- Load-bearing half of a robot's left forearm; the front half is only a cover.
- Datum: middle of the elbow axis; x outward along it, y to the rear, z up the arm.
- Elbow servo: 41 mm wide, rear face at y 17, from z 14 to -44.5, M2.5 threads at x ±8, z -12 and -36; a plug enters that face at x 0, z 0. Stall 7.3 N m.
- Upper arm's fork: legs 45 mm apart, root 36 mm from the axis, with an M5 screw's head that stands down to 31 mm. Bend 0 to 110° forward.
- Wrist servo: rear face at y 14, threads at x 10 and 26, z -67 and -83; its tail reaches x 33.
- Wrist bearings: two, 26 mm outside, flanges 28 x 1.1, outer faces at z -102 and -129.
- Hand: a 36 mm cup turns round the lower bearing; its rim is at z -112. A cable swings through, 22 mm off the axis on the inner side, 45° each way.
- Lead from the upper arm: in a 10 mm wrap, it enters the outer side at x 29, y 0, z -40, sloping down and inward.
- Front half: meets at y 0, screws at x -23, z -80 and x 0, z -51.
- 25 a year.

Both servos and the hand hang on this half, so the cover can come off without disturbing a joint. Sintered PA12 gives shell, seats and screw wells in one piece, with 2.5 mm walls.

The elbow's torque enters through screws 24 mm apart: 7.3/0.024 = 304 N, 152 N each. They bear on 4 mm of nylon in a 7 mm spine behind the servo, with a window for its plug. The spine carries on as a curved bracket over the servo's nose, 30 mm from the axis, 1 mm clear of the screw's head in the fork's root.

A nose 34 mm across holds both bearings and reaches into the hand's cup with 1 mm to spare. Sintering alone isn't true enough for them, so their seat is bored in one pass to 25.92 mm, a light press. A floor about 6 mm thick and three ribs hold the nose; an arc-shaped slot lets the cable swing.

A dome on the outer side covers the wrist servo's tail. Two spigots line up the front half.

CAD program (build123d, mm):

```python
"""Forearm back left."""

import math
from bisect import bisect
from collections import namedtuple
from functools import cache
from itertools import accumulate
from build123d import *

CLEAR = {2.5: 2.9, 3: 3.4, 4: 4.5, 5: 5.5, 6: 6.6}  # clearance holes
PILOT = {2.9: 2.3, 3.5: 2.8}  # pilot holes for thread-forming screws in nylon
LEAD_IN = 0.5
WALL = 3
Servo = namedtuple("Servo", "width nose tail depth faces sides")
BIG = Servo(34, 14, 44.5, 41, (18, 41), (12, 36))
SMALL = Servo(28, 14, 33, 34, (20, 29.5), (10, 26))
SIDE_PITCH = 16
Bearing = namedtuple("Bearing", "bore ring outside width")
B6803 = Bearing(17, 19.9, 26, 5)
NYLON_TIGHT = 0.08
LOOP_D = 10
LOOP_IN = (29, 0, -40)
FOREARM = ((-116, 35, -33, 33, 2.6), (-95, 35, -33, 33, 2.6), (-60, 33, -30, 30, 2.7), (-34, 30, -27, 27, 3), (-22, 27, -24, 24, 3.2), (-16, 25, -22, 22, 3.2))
FOREARM_TOP, FOREARM_END, FOREARM_WALL, FOREARM_BEVEL, KNUCKLE_R = -22, -109, 2.5, 25, 30
SPINE_T, SPINE_END, SPINE_WINDOW, SPINE_WAY = 7, -41, (12, 14), (9, 4)  # the plate behind the elbow servo, with room for its plug and lead
BOSS_R, BOSS_X, BOSS_Z = 30, 21, -77  # the dome over the wrist servo's tail
WRIST_FACE, WRIST_BEARINGS, WRIST_FLANGE, WRIST_CABLE_R = -92, (-102, -129), (28, 1.1), 22  # the bearings' outer faces; their flanges, across and thick
NOSE_D, NOSE_ROOM, NOSE_RIBS, NOSE_RIB_R = 34, 0.3, (30, 70, 110), 16
FOREARM_SCREWS, FOREARM_SPIGOT, FOREARM_PLAY = ((-23, -80), (0, -51)), (6.5, 2), 0.45  # x and z; spigots there line the halves up
SPIGOT_PLAY = 0.3
LOW, HIGH = (Align.CENTER, Align.CENTER, Align.MIN), (Align.CENTER, Align.CENTER, Align.MAX)
FAR = 400  # past any cover
Y = Vector(0, 1, 0)
Z = Vector(0, 0, 1)


def facing(at, way):
    """The frame at a point whose z axis is way."""
    return Plane(Vector(at), z_dir=Vector(way)).location


def block(x0, x1, y0, y1, z0, z1):
    return Solid.make_box(abs(x1 - x0), abs(y1 - y0), abs(z1 - z0), Plane((min(x0, x1), min(y0, y1), min(z0, z1))))


def rod(d, at, way, length):
    return Solid.make_cylinder(d / 2, length, Plane(Vector(at), z_dir=Vector(way)))


def turned(outline):
    """The solid of a closed outline of (radius, z) about z."""
    with BuildPart() as solid:
        with BuildSketch(Plane.XZ):
            Polygon(*outline, align=None)
        revolve(axis=Axis.Z)
    return solid.part


def peg(d, length):
    """A pin or spigot along z, with a lead-in at its end."""
    return turned([(0, 0), (d / 2, 0), (d / 2, length - LEAD_IN), (d / 2 - LEAD_IN, length), (0, length)])


def even(rows, count):
    """Rows at even steps along the profile, on curves that pass through the given ones and never overshoot them."""
    flat = [(*r[:4], *(r[4] if isinstance(r[4], tuple) else (r[4], r[4])), *(*r[5:], 0, 0)[:2]) for r in rows]
    steps = [math.hypot(b[0] - a[0], max(abs(v - u) for u, v in zip(a[1:4], b[1:4]))) for a, b in zip(flat, flat[1:])]
    rates = [[(v - u) / h for u, v in zip(a, b)] for a, b, h in zip(flat, flat[1:], steps)]
    slopes = [rates[0], *([2 * p * q / (p + q) if p * q > 0 else 0 for p, q in zip(a, b)] for a, b in zip(rates, rates[1:])), rates[-1]]
    run, out = [0, *accumulate(steps)], []
    for i in range(count):
        s = i * run[-1] / (count - 1)
        k = min(bisect(run, s), len(steps)) - 1
        t, h = (s - run[k]) / steps[k], steps[k]
        out.append([(1 + 2 * t) * (1 - t) ** 2 * a + t * (1 - t) ** 2 * h * p + t * t * (3 - 2 * t) * b + t * t * (t - 1) * h * q
                    for a, b, p, q in zip(flat[k], flat[k + 1], slopes[k], slopes[k + 1])])
    return out


def section(z, half, front, back, full_front, full_back, shift, sag, count=28):
    """Points round one row, from the middle of the back."""
    points = []
    for k in range(count):
        c, s = -math.sin(2 * math.pi * k / count), math.cos(2 * math.pi * k / count)
        n = full_back if s > 0 else full_front
        r = (abs(c) ** n + abs(s) ** n) ** (-1 / n)
        y = (front + back) / 2 + (back - front) / 2 * s * r
        points.append(Vector(shift + half * c * r, y, z - sag * (min(y, 0) / front) ** 2))
    return points


@cache
def skin(rows, inset=0):
    """The smooth solid through the rows, or the one that lies inset inside it."""
    net = [section(*row) for row in even(rows, 2 * len(rows) + 2)]
    wires = []
    for i, ring in enumerate(net):
        below, above = net[max(i - 1, 0)], net[min(i + 1, len(net) - 1)]
        normals = [(ring[(k + 1) % len(ring)] - ring[k - 1]).cross(above[k] - below[k]).normalized() for k in range(len(ring))]
        drop = inset * sum(n.Z for n in normals) / len(normals)
        points = [p - Z * drop - Vector(n.X, n.Y) * ((inset - drop * n.Z) / (1 - n.Z ** 2)) for p, n in zip(ring, normals)]
        wires.append(Wire([Edge.make_spline(points, periodic=True, parameters=list(range(len(points) + 1)))]))
    return Solid.make_loft(wires)


SHELL_GRIP = 4  # nylon under a screw's head
LOOP_IN_WAY = Vector(-0.6, 0, -0.8)
WRIST_MIDDLE = WRIST_FACE + SMALL.depth / 2
ELBOW_SCREWS = [(side * SIDE_PITCH / 2, -z) for z in BIG.sides for side in (-1, 1)]
WRIST_SCREWS = [(x, WRIST_MIDDLE + side * SIDE_PITCH / 2) for x in SMALL.sides for side in (-1, 1)]
NOSE_TOP, NOSE_END, NOSE_BORE = WRIST_BEARINGS[0] - WRIST_FLANGE[1], WRIST_BEARINGS[1] + WRIST_FLANGE[1] + NOSE_ROOM, B6803.outside - NYLON_TIGHT


def forearm_body(inset):
    with BuildPart() as body:
        add(skin(FOREARM, inset))
        with Locations(Location((BOSS_X, 0, BOSS_Z), (0, 90, 0))):
            Sphere(BOSS_R - inset)
        add(block(-FAR, FAR, -FAR, FAR, FOREARM_END + inset, FOREARM_TOP - inset), mode=Mode.INTERSECT)
        split(bisect_by=Plane(Location((0, 0, FOREARM_TOP), (FOREARM_BEVEL, 0, 0))).offset(-inset), keep=Keep.BOTTOM)  # clears the fork when bent
    return body.part


def knuckle():
    """The bracket up the elbow servo's back and over its nose."""
    with BuildPart() as bracket:
        with BuildSketch(Plane.YZ):
            Circle(KNUCKLE_R)
            Circle(KNUCKLE_R - SHELL_GRIP, mode=Mode.SUBTRACT)
            with Locations((-BIG.width / 2, BIG.nose + 1)):
                Rectangle(BIG.width + SPINE_T, KNUCKLE_R, align=Align.MIN, mode=Mode.INTERSECT)
            with Locations((BIG.width / 2, SPINE_END)):
                Rectangle(SPINE_T, BIG.nose + 6 - SPINE_END, align=Align.MIN)
        extrude(amount=BIG.depth / 2 - 1, both=True)
    return bracket.part


@cache
def forearm_half(face):
    """The left forearm's front (-1) or back (1) half. The back carries both servos and the wrist's bearings; the front is only a cover."""
    seats = [(x, BIG.width / 2, z) for x, z in ELBOW_SCREWS] + [(x, SMALL.width / 2, z) for x, z in WRIST_SCREWS]
    with BuildPart() as room:
        add(forearm_body(FOREARM_WALL))
        for x, z in FOREARM_SCREWS:
            add(rod(9.5, (x, -FAR, z), Y, 2 * FAR), mode=Mode.SUBTRACT)
        if face > 0:
            add(block(1 - BIG.depth / 2, BIG.depth / 2 - 1, BIG.width / 2, FAR, SPINE_END, 0), mode=Mode.SUBTRACT)
            for x, z in WRIST_SCREWS:
                add(rod(8.5, (x, SMALL.width / 2, z), Y, FAR), mode=Mode.SUBTRACT)
            split(bisect_by=Plane.XY.offset(NOSE_TOP))  # a thick floor and ribs hold the nose
            for angle in NOSE_RIBS:
                add(block(NOSE_RIB_R, FAR, -WALL / 2, WALL / 2, NOSE_TOP, WRIST_FACE - 1).rotate(Axis.Z, angle), mode=Mode.SUBTRACT)
    with BuildPart() as half:
        add(forearm_body(0))
        split(bisect_by=Plane((0, 0, 0), z_dir=Y * face))
        add(room.part, mode=Mode.SUBTRACT)
        add(block(-BIG.depth / 2 - 0.3, BIG.depth / 2 + 0.3, -BIG.width / 2 - 0.3, BIG.width / 2, -BIG.tail - 0.5, 0), mode=Mode.SUBTRACT)
        with BuildSketch(Plane.XY.offset(FOREARM_END)):  # the hand's cable swings in this arc
            SlotArc(CenterArc((0, 0), WRIST_CABLE_R - 1.5, 130, 100), 9.5)
        extrude(amount=NOSE_TOP - FOREARM_END, mode=Mode.SUBTRACT)
        with Locations(facing(LOOP_IN, LOOP_IN_WAY)):
            Hole(LOOP_D / 2 + 0.7, 9)
        if face > 0:
            add(knuckle())
            add(rod(NOSE_D, (0, 0, NOSE_END), Z, NOSE_TOP - NOSE_END))
            with Locations(facing((0, 0, NOSE_TOP), Z), facing((0, 0, NOSE_END), -Z)):
                CounterSinkHole(NOSE_BORE / 2, NOSE_BORE / 2 + NOSE_ROOM, NOSE_TOP - NOSE_END, 90)
            with Locations(*[facing((x, 0, z), -Y) for x, z in FOREARM_SCREWS]):
                add(peg(*FOREARM_SPIGOT))
            with Locations((0, BIG.width / 2, 0)):
                Box(SPINE_WINDOW[0], 3 * SPINE_T, SPINE_WINDOW[1], mode=Mode.SUBTRACT)
                Box(SPINE_WAY[0], 2 * SPINE_WAY[1], BIG.tail, align=HIGH, mode=Mode.SUBTRACT)
            with Locations(*[facing(at, Y) * Pos(0, 0, SHELL_GRIP) for at in seats]):
                Hole(CLEAR[2.5] / 2, SHELL_GRIP)
                Cylinder(2.7, FAR, align=LOW, mode=Mode.SUBTRACT)
            with Locations(*[facing((x, SHELL_GRIP, z), Y) for x, z in FOREARM_SCREWS]):
                Hole(1.65, SHELL_GRIP + FOREARM_SPIGOT[1])
                Cylinder(3.1, FAR, align=LOW, mode=Mode.SUBTRACT)
        else:
            add(block(-4, 4, 0, -BIG.width / 2 - 4.5, 0, -BIG.tail - 1), mode=Mode.SUBTRACT)  # the lead from the upper arm
            add(rod(NOSE_D + 2 * NOSE_ROOM, (0, 0, NOSE_END), Z, NOSE_TOP - NOSE_END), mode=Mode.SUBTRACT)
            with Locations(*[facing((x, 0, z), Y) for x, z in FOREARM_SCREWS]):
                Hole((FOREARM_SPIGOT[0] + FOREARM_PLAY) / 2, FOREARM_SPIGOT[1] + SPIGOT_PLAY)
                Hole(PILOT[2.9] / 2, 11)
    return half.part


face = 1
side = 1

with BuildPart() as half:
    add(forearm_half(face))
    if side < 0:
        mirror(about=Plane.YZ, mode=Mode.REPLACE)

result = half.part
```
